- Closes one end of a toy robot's air tank and ties that end to the robot's back.
- Datum: the tank's axis and its end face.
- Tank: thin tube, 11.4 mm outside, with an open seam that this part must keep round.
- Robot's back: a flat face 6.23 mm from the axis, 0.24 mm thick, with a slot 5.3 × 0.58 mm, 3 mm inboard of the tank's end. Its inner side can be reached before the body is closed.
- A second tank lies parallel, its axis 12.6 mm away, with the same ends: stay within 6.3 mm of the axis on that side.
- Load: the tank's few grams, and a child's pull.
- Indoors, in a colour that differs from the tank's.
- Four go on each toy: 200,000 a year.

A shallow cup does both jobs. A disc of 0.24 mm DC01 is drawn, then pinched off round its lip and tab, and painted yellow. The bore is 11.5 mm, so the cup slides over the tube with 0.05 mm of play all round and keeps the seam from opening.

The cup is 4.5 mm high, with a 1.5 mm outer corner and a raised boss of 0.6 mm. Its lip is 12.5 mm across. That leaves 0.1 mm to the next tank's cap.

Toward the robot's back the lip is straight over 5 mm, where a tab of the same width leaves it. The tab goes through the slot and is folded inside, so the cap cannot slide off and also holds the tank's end. The straight edge lies wholly over the slot, so the lip does not rest on the robot's back: a push can sink the cap by up to 0.2 mm, until the bend above the lip meets the slot's outer edge. The tube, 0.53 mm off the back, still clears it.

The part in CadQuery (millimetres):

```python
"""Tank cap. A tab on its lip is folded inside the robot's back, so that the cap is captive and saddles the tank's end.

Z runs outward along the tank's axis from the lip's open face. The tank's end is at z = 3, and the robot's back at x = -6.23.
"""

import math
import cadquery as cq

TIN = 0.24
TAB_LAP, TAB_TIP_R = 2.2, 1
TANK_R = 5.7
CAP_H, CAP_EDGE_R, CAP_PLAY = 4.5, 1.5, 0.05
CAP_BOSS_R, CAP_BOSS_H, CAP_TAB_W = 2.5, 0.6, 5
CAP_BOSS_EDGE_R = 1
CAP_R = TANK_R + CAP_PLAY + TIN
CAP_LIP_R = CAP_R + TIN


def tab(width, t=TIN, bend=TIN, lap=TAB_LAP):
    """A tab that leaves the lip along -X, and is folded toward -Z."""
    x, z = -CAP_LIP_R, t - bend - t
    r = bend + t
    s = math.sqrt(0.5)
    return (
        cq.Workplane("XZ")
        .moveTo(x, z + r)
        .threePointArc((x - r * s, z + r * s), (x - r, z))
        .lineTo(x - r, z - lap)
        .lineTo(x - bend, z - lap)
        .lineTo(x - bend, z)
        .threePointArc((x - bend * s, z + bend * s), (x, z + bend))
        .close()
        .extrude(width / 2, both=True)
        .edges("|X")
        .fillet(TAB_TIP_R)
    )


def spun(flange, depth):
    """All that lies under the cap's skin, at a depth below its outer face."""
    top = CAP_H + CAP_BOSS_H
    r = CAP_BOSS_EDGE_R
    slope = math.atan2(CAP_BOSS_H, 2 * CAP_BOSS_H)
    sin, cos = math.sin(slope), math.cos(slope)
    setback = r * math.tan(slope / 2)
    x1, z1 = CAP_BOSS_R - setback, top - r
    x2, z2 = CAP_BOSS_R + 2 * CAP_BOSS_H + setback, CAP_H + r
    return (
        cq.Workplane("XZ")
        .moveTo(0, -1)
        .lineTo(0, top - depth)
        .lineTo(x1, top - depth)
        .tangentArcPoint((x1 + (r - depth) * sin, z1 + (r - depth) * cos), relative=False)
        .lineTo(x2 - (r + depth) * sin, z2 - (r + depth) * cos)
        .tangentArcPoint((x2, CAP_H - depth), relative=False)
        .lineTo(CAP_R - CAP_EDGE_R, CAP_H - depth)
        .tangentArcPoint((CAP_R - depth, CAP_H - CAP_EDGE_R), relative=False)
        .lineTo(CAP_R - depth, 2 * TIN)
        .tangentArcPoint((CAP_R + TIN, TIN - depth), relative=False)
        .lineTo(flange, TIN - depth)
        .lineTo(flange, -1)
        .close()
        .revolve(360, (0, 0, 0), (0, 1, 0))
    )


def cap_dish(flange):
    return spun(flange, 0).cut(spun(flange, TIN))


# The lip is round, but straight where the tab leaves it
outline = (
    cq.Workplane("XY")
    .circle(CAP_LIP_R + 0.02)
    .extrude(2 * CAP_H, both=True)
    .union(
        cq.Workplane("XY")
        .center(-CAP_LIP_R / 2, 0)
        .rect(CAP_LIP_R, CAP_TAB_W)
        .extrude(2 * CAP_H, both=True)
    )
    .cut(
        cq.Workplane("XY")
        .center(-CAP_LIP_R - 0.5, 0)
        .rect(1, CAP_TAB_W)
        .extrude(2 * CAP_H, both=True)
    )
)

cap = cap_dish(CAP_LIP_R + 2).intersect(outline).union(tab(CAP_TAB_W))

result = cap
```
